On the lower die of a coin-cell press a nut keeps the sprung nest from jumping out and guides it as it sinks. From the die holder's rim, 46 mm across, an M40 x 1.5 thread and its relief go 11 mm down; the nest has a 30.9 mm body and a 34 mm flange, 3 mm thick, that rests level with the rim, is pushed up by 14 N and sinks 6.1 mm. At full stroke the upper holder comes within 6.5 mm of the rim, and a sprung sleeve, 31 mm inside and 41.4 mm outside, lands on the nut with about 7 N. Electrolyte is wiped off it, and the dies come apart for cleaning; make 300 a year.

Only springs push on this nut, 14 N from below and about 7 N from above, so it needs no hardening. Free-cutting 303 turns easily from bar and withstands the electrolyte better than plain steel.

The rim is 5 mm thick. That guides the nest in a 31 mm bore, 0.1 mm over its body, and leaves 1.5 mm to the upper holder at full stroke. The rim is 46 mm across, flush with the die holder, and gives the sleeve a flat face to land on. Left smooth and round, its 5 mm of height would give wet gloves too little hold to unscrew the nut for cleaning, so it has two milled flats, 41 mm apart, for a standard spanner. They cut 2.5 mm into each side and stay 0.5 mm clear of the M40 thread, and the sleeve overhangs them by only 0.2 mm.

Below the rim the bore opens to 34.5 mm for the nest's flange, so the ledge between the two bores holds the flange down. The threaded skirt is 9.5 mm long. The flange's underside sinks to 3 + 6.1 = 9.1 mm, so it stays inside the smooth skirt and never meets the holder's thread. Between the skirt's bore and the thread's root 1.6 mm of wall remains, enough for such a load.

CAD program (FreeCAD, mm):

```python
"""Die nut."""

import math
import FreeCAD as App
import Part
from FreeCAD import Vector

LOOSE = 0.5  # between faces that must not touch
HONE = 0.2
BREAK = 0.3
EDGE = 0.5
FINE = 1.5
BODY_D = 46
DIE_NUT_T = 5
DIE_NUT_AF = 41  # across the rim's two spanner flats
NEST_D = 31
DIE_THREAD = 40
DIE_THREAD_L = 9.5
NEST_FLANGE_D = 34


def outline(points):
    corners = [Vector(p[0] / 2, 0, p[1]) for p in points]
    path = []
    for k, (point, corner) in enumerate(zip(points, corners)):
        beside = corners[k - 1], corners[(k + 1) % len(corners)]
        path += [corner + (other - corner).normalize() * point[2] for other in beside] if len(point) > 2 else [corner]
    return Part.Face(Part.makePolygon(path + path[:1]))


def stud(d, pitch, shoulder, length):
    """A male thread from its relief at the shoulder to its chamfered tip; a negative length points down."""
    root, step = d - 1.5 * pitch, math.copysign(pitch, length)
    return [(root, shoulder), (root, shoulder + 2 * step), (d, shoulder + 2.75 * step), (d, shoulder + length - 0.75 * step), (root, shoulder + length)]


def step(d, start, end):
    return [(d, start), (d, end)]


room = NEST_FLANGE_D + LOOSE
half = outline([(NEST_D, 0), (NEST_D, DIE_NUT_T, HONE), (BODY_D, DIE_NUT_T, BREAK), (BODY_D, 0, EDGE),
                *stud(DIE_THREAD, FINE, 0, -DIE_THREAD_L), *step(room, -DIE_THREAD_L, 0)])
nut = half.revolve(Vector(0, 0, 0), Vector(0, 0, 1), 360)
for y in (DIE_NUT_AF / 2, -DIE_NUT_AF / 2 - BODY_D):  # mills the flats over the rim's whole height, outside the thread
    nut = nut.cut(Part.makeBox(2 * BODY_D, BODY_D, DIE_NUT_T + 2 * EDGE, Vector(-BODY_D, y, -EDGE)))

result = nut
Part.show(result)
```
